- Job: carries a winch servo's motor, gear pins and lower shaft bearing.
- Datum: upper joint z 0, case centre; y toward the output.
- Top case: cavity 17.6 × 38.0, corners cut 5.15 × 45°, 0.6 seal ring. Cover at z −22.4: lip 17.5 × 37.9 × 1, same ring.
- Four 2 mm screws, 16 × 36.4.
- Motor: 15.5 × 18, y −9.7, face z −4.8, boss 6, M1.6 at x ±5.5; pinion 4.4 across, to z −0.4.
- 2 mm pins: y −0.4, gear foot z −2.2, wheel 15.4 across above it; y −10.0, gear foot z 3.6, bell 8.5 inside down to z −0.3; y 3.9, pin head z −3.7, idler below −6.2.
- Bearing 8 × 2.5: y 10.2, top z −2.5, 81 N.
- Sensor carrier: posts to z −3.8, 1.7 mm screws at x ±6.2, y 7.4.
- Board: 17.3 wide, top z −20.6, y −0.9 to 17.9.
- Tray opening 41 × 20.5; spray.
- 10,000 a year.

Everything here hangs on one deck, so I mould it with the walls in PBT-GF30, which puts all the seats in one piece. The deck is 1.3 mm thick, at z −2.5 to −3.8, with ribs round the motor seat.

The pin at y −10.0 stands almost over the motor pinion. A hood covers that pinion, open toward the large wheel, and holds the pin 1.8 mm deep. The hood clears the bell by about 0.5 mm.

Pressed pins get 1.98 mm holes, the idler pin's head a 2.02 mm one, and the bearing a 7.97 mm seat.

Outside, 0.5° of draft widens the case from 20.0 to 20.4 mm at the foot, still inside the tray. The upper lip is 1 mm high and 0.8 mm thick, with 0.05 mm of play. The lower end has a rebate for its seal. The long screw holes are cored from both ends, so each core is half as long. Small ledges stop the board from above and at its end.

The model, in CadQuery:

```python
"""Middle case."""

import math
import cadquery as cq

WIDTH, LENGTH, CORNER = 20, 40.4, 0.7
DRAFT, WALL, EDGE, COVE = 0.5, 1.2, 0.3, 0.5
MIDDLE_HEIGHT = 22.4
OUTPUT_Y = 10.2
ROOM, ROOM_CORNER = WIDTH / 2 - WALL, 2
LIP_HEIGHT, LIP_THICK, LIP_PLAY = 1, 0.8, 0.05
REBATE_WIDTH = 0.7
REBATE_HEIGHT = 0.46
SCREW_PITCH = (16, 36.4)
SCREW_CLEAR = 2.2
CARRIER_SCREW_HEAD_D = 3.2
MOTOR_SCREW_D = 1.6
SPREAD = MIDDLE_HEIGHT * math.tan(math.radians(DRAFT))
# Teeth: module, count, shift
MOTOR_PINION, FIRST_WHEEL = (0.3, 12, 0.3), (0.3, 50, -0.3)
FIRST_PINION, SECOND_WHEEL = (0.3, 14, 0.3), (0.3, 50, -0.3)
THIRD_PINION, OUTPUT_WHEEL = (0.4, 12, 0.4), (0.4, 41, -0.4)
FEEDBACK_PINION, IDLER_WHEEL = (0.3, 12, 0.4), (0.3, 30, -0.4)


def centres(pinion, wheel):
    module, pinion_count, _ = pinion
    _, wheel_count, _ = wheel
    return module * (pinion_count + wheel_count) / 2


def tip_d(teeth):
    module, count, shift = teeth
    return module * (count + 2 + 2 * shift)


CENTRE_Y = OUTPUT_Y - centres(THIRD_PINION, OUTPUT_WHEEL)
SECOND_Y = CENTRE_Y - centres(FIRST_PINION, SECOND_WHEEL)
MOTOR_Y = CENTRE_Y - centres(MOTOR_PINION, FIRST_WHEEL)
IDLER_Y = OUTPUT_Y - centres(FEEDBACK_PINION, IDLER_WHEEL)
SHORT_PIN = 8
PIN_TIGHT = 1.98
PIN_LOCATING = 2.02
PIN_BOSS = 3.6
LEAD_IN = 0.3
END_PLAY = 0.25
DECK_TOP, DECK_BOTTOM = -2.5, -3.8
CENTRE_PIN_AT = -4.1
SECOND_PIN_AT = 1.8
FIRST_AT = -2.2
HOOD_CEILING, HOOD_ROOF, HOOD_TOP = 0, 1.1, 3.6
HOOD_D, HOOD_BORE, HOOD_TAPER, HOOD_CLEAR = 7.1, 5.1, 4, 0.25
LOWER_BEARING_OUTSIDE, LOWER_BEARING_WIDTH = 8, 2.5
RACE, SEAT_FIT = 0.5, 0.03  # the bearing's outer ring is pressed into the deck
LOWER_BEARING_AT = DECK_TOP - LOWER_BEARING_WIDTH
MOTOR_AT = -4.8
MOTOR_BOSS_D = 6
MOTOR_SEAT = 6.04
MOTOR_BOSS = 1.2
MOTOR_HOLES = 11
POST_X = 6.2
POST_Y = -2.8
POST_SCREW_CLEAR = 2.1  # the idler's pin locates the carrier
SCREW_PAD = -1.7
IDLER_AT = -9.8
IDLER_HEIGHT = 3.6
IDLER_PIN_AT = -11.7
BOARD_THICK = 0.8
BOARD_FROM = -0.9
BOARD_PLAY = 0.15
BOARD_AT = LIP_HEIGHT - MIDDLE_HEIGHT
BOARD_TOP = BOARD_AT + BOARD_THICK
LEDGE_X, LEDGE_YS, LEDGE_PLAY, RIB = 7.8, (1.5, 12.5), 0.2, 0.8


def tan(degrees):
    return math.tan(math.radians(degrees))


def level(height):
    return cq.Workplane("XY", origin=(0, 0, height))


def peg(points, d, root, tip, taper=0):
    """A round boss, or the hole that a core pin leaves: d across at its tip, wider toward its root."""
    length = abs(tip - root)
    toward_tip = cq.Vector(0, 0, tip - root)
    if taper:
        pin = cq.Solid.makeCone(d / 2 + length * tan(taper), d / 2, length, dir=toward_tip)
    else:
        pin = cq.Solid.makeCylinder(d / 2, length, dir=toward_tip)
    return level(root).pushPoints(points).eachpoint(lambda loc: pin.moved(loc), True)


def socket(points, d, mouth, floor, lead_in=LEAD_IN):
    """A plain seat with a chamfer at its mouth."""
    chamfer_end = mouth + math.copysign(lead_in, floor - mouth)
    return peg(points, d, mouth, floor).union(peg(points, d, mouth, chamfer_end, 45))


def foot_outline():
    """The lower seam, 20.4 x 40.4. Draft narrows the case upward from it, to 20.0 x 40.0 at the upper seam."""
    return cq.Sketch().rect(WIDTH + 2 * SPREAD, LENGTH).vertices().fillet(CORNER + SPREAD)


def room_outline(grow=0):
    """The sealed room: its corners are cut off to pass inside the case screws."""
    half = ROOM + grow
    x, y = half, OUTPUT_Y + half
    c = half * (1 - tan(22.5))
    corners = [
        (x, c - y), (x, y - c), (x - c, y), (c - x, y),
        (-x, y - c), (-x, c - y), (c - x, -y), (x - c, -y),
        (x, c - y),
    ]
    return cq.Sketch().polygon(corners).vertices().fillet(ROOM_CORNER + grow)


def hollow(outline, mouth, floor, taper=DRAFT, cove=COVE):
    """The room that a core leaves, with a radius round its floor."""
    room = level(mouth).placeSketch(outline).extrude(floor - mouth, taper=taper)
    return room.faces(">Z" if floor > mouth else "<Z").edges().fillet(cove)


def lip():
    """The locating lip of a case joint, with its lead-in."""
    ring = level(0).placeSketch(room_outline(-LIP_PLAY)).extrude(LIP_HEIGHT)
    return ring.faces(">Z").edges().chamfer(LEAD_IN)


def hood():
    """Stands over the motor pinion, open toward the first gear, and carries the second pin."""
    return (
        peg([(0, MOTOR_Y)], HOOD_D, DECK_TOP, HOOD_ROOF, 2)
        .union(peg([(0, SECOND_Y)], PIN_BOSS, HOOD_CEILING, HOOD_TOP))
        .cut(peg([(0, CENTRE_Y)], tip_d(FIRST_WHEEL) + 2 * HOOD_CLEAR, HOOD_TOP, DECK_TOP, DRAFT))
    )


bottom = -MIDDLE_HEIGHT
case = (
    level(bottom)
    .placeSketch(foot_outline())
    .extrude(MIDDLE_HEIGHT, taper=DRAFT)
    .faces(">Z")
    .edges()
    .chamfer(0.1)
)

# Lip, gear tray, motor room and seal rebate
screws = [(x * SCREW_PITCH[0] / 2, y * SCREW_PITCH[1] / 2) for x in (-1, 1) for y in (-1, 1)]
case = (
    case.union(lip())
    .cut(hollow(room_outline(-LIP_PLAY - LIP_THICK), LIP_HEIGHT, DECK_TOP, 0, EDGE))
    .cut(hollow(room_outline(), bottom, DECK_BOTTOM))
    .cut(level(bottom).placeSketch(room_outline(REBATE_WIDTH)).extrude(REBATE_HEIGHT))
    .cut(peg(screws, SCREW_CLEAR, 0, bottom / 2, DRAFT))
    .cut(peg(screws, SCREW_CLEAR, bottom, bottom / 2, DRAFT))
)

# Motor seat with its ribs, and the hood
motor = [(0, MOTOR_Y)]
motor_screws = [(-MOTOR_HOLES / 2, MOTOR_Y), (MOTOR_HOLES / 2, MOTOR_Y)]
cross_rib = level(MOTOR_AT).pushPoints(motor).rect(2 * ROOM + RIB, RIB).extrude(DECK_BOTTOM - MOTOR_AT)
long_rib = (
    level(MOTOR_AT)
    .pushPoints(motor)
    .rect(RIB, 2 * (OUTPUT_Y + ROOM + MOTOR_Y) + RIB)
    .extrude(DECK_BOTTOM - MOTOR_AT)
)
case = (
    case.union(hood())
    .union(cross_rib)
    .union(long_rib)
    .union(peg(motor, MOTOR_BOSS_D + 2 * WALL, DECK_BOTTOM, MOTOR_AT, 1))
    .union(peg(motor_screws, PIN_BOSS, DECK_BOTTOM, MOTOR_AT, 1))
    .cut(peg(motor_screws, MOTOR_SCREW_D + 0.2, MOTOR_AT, DECK_TOP, DRAFT))
    .cut(socket(motor, MOTOR_SEAT, MOTOR_AT, MOTOR_AT + MOTOR_BOSS + 0.1))
    .cut(peg(motor, HOOD_BORE, MOTOR_AT, HOOD_CEILING, HOOD_TAPER))
    .cut(socket([(0, SECOND_Y)], PIN_TIGHT, HOOD_TOP, SECOND_PIN_AT, 0.2))
)

# Lower bearing boss and the spine that holds the centre and idler pins
spine_d = PIN_BOSS + LEAD_IN
spine = (
    level(DECK_BOTTOM)
    .pushPoints([(0, (CENTRE_Y + IDLER_Y) / 2)])
    .slot2D(IDLER_Y - CENTRE_Y + spine_d, spine_d, 90)
    .extrude(MOTOR_AT - DECK_BOTTOM)
)
output, idler, centre = [(0, OUTPUT_Y)], [(0, IDLER_Y)], [(0, CENTRE_Y)]
idler_top = IDLER_AT + IDLER_HEIGHT + END_PLAY
case = (
    case.union(spine)
    .union(peg(output, LOWER_BEARING_OUTSIDE + 2 * RIB, DECK_BOTTOM, LOWER_BEARING_AT - RIB))
    .union(peg(idler, PIN_BOSS, DECK_BOTTOM, idler_top))
    .cut(socket(idler, PIN_LOCATING, idler_top, IDLER_PIN_AT + SHORT_PIN + END_PLAY))
    .union(peg(centre, PIN_BOSS, DECK_TOP, FIRST_AT))
    .cut(socket(centre, PIN_TIGHT, FIRST_AT, CENTRE_PIN_AT, 0.2))
    .cut(socket(output, LOWER_BEARING_OUTSIDE - SEAT_FIT, DECK_TOP, LOWER_BEARING_AT))
    .cut(peg(output, LOWER_BEARING_OUTSIDE - 2 * RACE, LOWER_BEARING_AT - RIB, LOWER_BEARING_AT))
)

# Seats of the feedback carrier
posts = [(-POST_X, OUTPUT_Y + POST_Y), (POST_X, OUTPUT_Y + POST_Y)]
case = case.union(peg(posts, CARRIER_SCREW_HEAD_D + RIB, DECK_TOP, SCREW_PAD)).cut(
    peg(posts, POST_SCREW_CLEAR, DECK_BOTTOM, SCREW_PAD)
)

# Ledges over the board, and stops at its end
ribs = [(y, BOARD_TOP + LEDGE_PLAY) for y in LEDGE_YS] + [(BOARD_FROM - BOARD_PLAY - RIB / 2, BOARD_AT + BOARD_PLAY)]
for y, end in ribs:
    taper = (DECK_BOTTOM - end) * tan(DRAFT)
    case = case.union(
        level(DECK_BOTTOM)
        .pushPoints([(-LEDGE_X - 0.75, y), (LEDGE_X + 0.75, y)])
        .rect(1.5 + 2 * taper, RIB + 2 * taper)
        .extrude(end - DECK_BOTTOM, taper=DRAFT)
    )

result = case
```
